A lifting arm gets its power through a cable that hangs as a loop inside the column. This part holds the loop's moving end to the arm's carriage. Depths are from the carriage's rear face into the column, sideways sizes from the rail's middle.

- Cable: 3.4 mm thick, running vertically at a depth of 22 mm, 24.5 mm sideways. Its plugs are already fitted. It mustn't slip.
- Carriage: flat seat from 17.5 to 25 mm sideways. Two 2.9 mm tapping screws come through at 21.2 mm, 12 mm apart in height, and reach 6.5 mm beyond the seat.
- Room: the rail block reaches 17 mm sideways. A fin stands from 17.8 to 19.8 mm sideways, at depths of 10.5 to 26.5 mm, where the back wall lies. The corner between the fin's far side and the back wall is rounded to 2.5 mm. The column's mouth ends at 26 mm, with a lip 4 mm deep.
- Motion: 575 mm of travel at 600 mm/s, without touching the column.
- It carries only the cable's own weight.
- Make 200 a year.

With its plugs on, the cable can't be threaded through a closed hole. The clip has two jaws with a 2.8 mm slit between them, which spring apart for the cable and close round it in a 3.4 mm bore. A small screw 5 mm from the cable then draws the jaws together. The slit opens toward the back wall, where there is no room for the cable to enter, so the cable is fitted before the clip is slid into the column from its end.

Each jaw is 2.6 mm thick and 14.3 mm long. Opening by 0.3 mm at the bore's mouth, 11.5 mm from its root, strains it by about 1.5 × 2.6 × 0.3 / 11.5² = 0.9%, which nylon bears easily.

The force sets the slit's width. With 1700 N/mm² for the nylon, each jaw needs about 1700 × 20 × 2.6³ × 0.3 / (4 × 11.5³) = 30 N to open so far, spread over 20 mm of cable. A 1 mm slit would leave jaws 3.5 mm thick that have to open by 1.2 mm. Each would need about 1700 × 20 × 3.5³ × 1.2 / (4 × 12.1³) = 250 N, and the soft cable would be crushed first.

The body steps round the obstacles: a narrow root passes the column's mouth, and the jaws lie between fin and lip. Gaps are 0.7 mm to the fin and the back wall and 1 mm to the lip, so nothing rubs on the way up.

The clip is 20 mm high, enough for two screws 12 mm apart. Printing in PA12 gives the springy jaws and the crossing holes without a mould, which 200 small clips a year wouldn't repay.

The part in FreeCAD (millimetres):

```python
"""Loop clip. Its jaws spring open for the cable, and a screw draws them shut.

The carriage's rear face is x = -78.5, and depths run from it toward -x. The rail's middle is y = 0, and the clip lies on the -y side.
z points up, and the clip's middle is at z = 17.5.
"""

import FreeCAD as App
import Part
from FreeCAD import Vector

PASSAGE = 77
SHEET = 1.5
LIP = 4
COLUMN_X = (-156, -PASSAGE - SHEET)
RAIL_X = -105
FIN = (RAIL_X, -89), (-19.8, -17.8)
CLAMP_Y = (17.5, 35.5)
CLAMP_SCREW_Y = 20.3
CLAMP_SCREWS = 12
CLIP_L = 20
BLOCK_Z = 17.5
CARRIAGE_W = 50
LOOP_X, LOOP_Y, LOOP_D, CLIP_T, PINCH_X = -100.5, -24.5, 3.4, 8, -95.5  # the cable loop hangs askew, so that it springs into the corner behind the fin
RUNNING = 0.7
LOOP_SLIT = 2.8  # so wide that the soft cable can press the jaws apart


def about(middle, size):
    return middle - size / 2, middle + size / 2


def pad(xs, ys, zs, r=0):
    """A rectangular boss or pocket between limits."""
    box = Part.makeBox(xs[1] - xs[0], ys[1] - ys[0], zs[1] - zs[0], Vector(xs[0], ys[0], zs[0]))
    if r:
        box = box.makeFillet(r, [e for e in box.Edges if e.BoundBox.ZLength > 1])
    return box


def disc(d, zs, at=(0, 0)):
    return Part.makeCylinder(d / 2, zs[1] - zs[0], Vector(*at, zs[0]))


def holes(places, inward, d, depth, bore=None):
    """Holes into the face at places; bore: a counterbore's diameter and depth."""
    tools = []
    for place in places:
        tools.append(Part.makeCylinder(d / 2, depth, place, inward))
        if bore:
            tools.append(Part.makeCylinder(bore[0] / 2, bore[1], place, inward))
    return tools


CLAMP_HOLES = [(CLAMP_SCREW_Y, z) for z in about(0, CLAMP_SCREWS)]
LOOP_SCREWS = [(-21.2, BLOCK_Z + z) for _, z in CLAMP_HOLES]

zs = about(BLOCK_Z, CLIP_L)
clip = pad((FIN[0][1] + 1, COLUMN_X[1]), (-CARRIAGE_W / 2, -CLAMP_Y[0]), zs, 1)
clip = clip.fuse(pad((RAIL_X + RUNNING, COLUMN_X[1] - LIP - 1), about(LOOP_Y, CLIP_T), zs, 2.5)).removeSplitter()
clip = clip.cut(disc(LOOP_D, zs, (LOOP_X, LOOP_Y)))
clip = clip.cut(pad((RAIL_X, FIN[0][1] - 1), about(LOOP_Y, LOOP_SLIT), zs))
pinch = Vector(PINCH_X, LOOP_Y - CLIP_T / 2, BLOCK_Z)
for tool in holes([pinch], Vector(0, 1, 0), 1.7, CLIP_T, (2.5, CLIP_T / 2)):
    clip = clip.cut(tool)
for tool in holes([Vector(COLUMN_X[1], y, z) for y, z in LOOP_SCREWS], Vector(-1, 0, 0), 2.3, 8):
    clip = clip.cut(tool)

result = clip.removeSplitter()
Part.show(result)
```
